A drone's camera mount slides along two rails for balance and must then stay where it is left. Four grommets are its only bearing and its only brake.

- Rail: 10 mm round tube, smooth.
- Each grommet sits in a ring with a 14.5 mm bore, 6 mm thick, and must not come out when the mount is pushed along.
- The mount should slide at about 60 N by hand. The rails themselves shift at about 100 N, and they must not move with it.
- The camera weighs 500 g and pushes with 15 N at 3 g.
- Outdoors, sometimes wet. 12,000 a year.

Sixty newtons is four times the camera's push and well under what moves the rails. Over four grommets it is 15 N each. That calls for light, repeatable rubber friction. I compression mould the piece in EPDM, 60 Shore A.

The 9.7 mm bore stretches by 0.3 mm on the rail. Rubber keeps its volume, so the waist grows. From 14.3 mm it goes to √(14.3² - 9.7² + 10²) = 14.5 mm, exactly the ring's bore. A thicker waist would be squeezed between ring and rail, and the friction would then depend on every small tolerance.

The groove is 6 mm wide to fit the ring. The flanges are 16.5 mm in diameter and stand 1 mm over the bore on each side, which holds the grommet in when the mount is pushed. Total length is 10.5 mm. Bore edges are chamfered so the rail can enter. The sliding force is an estimate and needs testing, above all on wet rails.

The model, in CadQuery:

```python
"""Gimbal grommet."""

import cadquery as cq

LEAD_IN = 0.4
HANGER_T = 6
GROMMET_D = 16.5
GROMMET_R = 0.6
GIMBAL_GROMMET_L, GIMBAL_GROMMET_BORE, GIMBAL_GROMMET_WAIST_D = 10.5, 9.7, 14.3  # bore and waist
length = GIMBAL_GROMMET_L
bore = GIMBAL_GROMMET_BORE
waist = GIMBAL_GROMMET_WAIST_D

bush = (
    cq.Workplane("XY")
    .cylinder(length, GROMMET_D / 2)
    .faces(">Z")
    .workplane()
    .hole(bore)
    .edges("%CIRCLE")
    .edges(cq.selectors.RadiusNthSelector(0))
    .chamfer(LEAD_IN)
    .edges("%CIRCLE")
    .edges(cq.selectors.RadiusNthSelector(-1))
    .fillet(GROMMET_R)
)

groove = (
    cq.Workplane("XY", origin=(0, 0, -HANGER_T / 2))
    .circle(GROMMET_D)
    .circle(waist / 2)
    .extrude(HANGER_T)
)

result = bush.cut(groove)
```
